A toy servo tilts a small laser module up and down, so that a pet can chase its spot on the floor. This piece carries the module on the servo's spline. The datum is the spline's axis where it leaves the servo's case; the spline is 3.9 mm across and 3.4 mm long, with an M1.6 thread in its end. The module is a brass cylinder, 6 mm across, 10.5 mm long and 1.2 g in mass. Its beam must run at right angles to the spline, 8 mm from its axis and 4.6 mm out from the case, to meet a window. It swings through 35 degrees and must not rub on the case. The servo gives 0.02 N m. One robot uses one holder, which makes 2,000 a year, indoors.

The load is next to nothing: 1.2 g at 8 mm is about 0.0001 N m, so stiffness and a true beam matter more than strength. ABS moulded in one piece is enough.

A boss goes over the spline with a 1.4 mm wall. Its closed end, 1.2 mm thick, has a 1.8 mm hole for an M1.6 screw, which clamps the holder to the spline at any angle. The beam can thus be set at assembly.

The module lies in a sleeve with a 6.1 mm bore and a wall of about 1 mm, and is glued there once it points true. The sleeve is 8 mm long, so the module stands out by 2.5 mm. A rib 3 mm wide joins sleeve and boss. The boss begins 0.4 mm from the servo's case and the sleeve 0.6 mm, so neither rubs.

The mould parts through the sleeve's axis, and two slides form its bore.

CAD program (FreeCAD, mm):

```python
"""Laser holder. z runs along the servo's spline, from its root; the laser points along x."""

import math
import FreeCAD as App
import Part
from FreeCAD import Vector


def tan(degrees):
    return math.tan(math.radians(degrees))


SPLINE_D, SPLINE_L = 3.9, 3.4
LASER_D = 6
LASER_OFFSET = 8
LASER_SIDE = 4.6


def bosses(places, diameter, top, height, way=1):
    """Round bosses whose free ends lie at top, and which widen toward their roots; way -1 hangs them."""
    return [
        Part.makeCone(diameter / 2, diameter / 2 + height * tan(0.6), height, Vector(x, y, top), Vector(0, 0, -way))
        for x, y in places
    ]


def ribs(spans, top, height, way=1):
    """Ribs (x0, x1, y0, y1) whose free edges lie at top, and which widen toward their roots; way -1 hangs them."""
    solids = []
    for x0, x1, y0, y1 in spans:
        wires = []
        for z, grow in ((top, 0), (top - way * height, height * tan(0.6))):
            wires.append(Part.makePolygon([
                Vector(x0 - grow, y0 - grow, z),
                Vector(x1 + grow, y0 - grow, z),
                Vector(x1 + grow, y1 + grow, z),
                Vector(x0 - grow, y1 + grow, z),
                Vector(x0 - grow, y0 - grow, z),
            ]))
        solids.append(Part.makeLoft(wires, True, True))
    return solids


HOLDER_L, HOLDER_WALL = 8, 1

X = Vector(1, 0, 0)
laser_end = Vector(-HOLDER_L / 2, LASER_OFFSET, LASER_SIDE)

holder = Part.makeCylinder(LASER_D / 2 + HOLDER_WALL, HOLDER_L, laser_end, X)
holder = holder.multiFuse(
    bosses([(0, 0)], SPLINE_D + 2.8, 0.4, LASER_SIDE - 0.4, way=-1)
    + ribs([(-1.5, 1.5, SPLINE_D / 2 + 0.5, LASER_OFFSET)], 2, LASER_SIDE - 2, way=-1)
)
holder = holder.cut(Part.makeCylinder(LASER_D / 2 + 0.05, HOLDER_L + 2, laser_end - X, X))
holder = holder.cut(Part.makeCylinder(SPLINE_D / 2, SPLINE_L))  # plain: the horn screw clamps it to the spline, whose teeth aren't drawn
holder = holder.cut(Part.makeCylinder(0.9, LASER_SIDE + 1))

result = holder.removeSplitter()
Part.show(result)
```
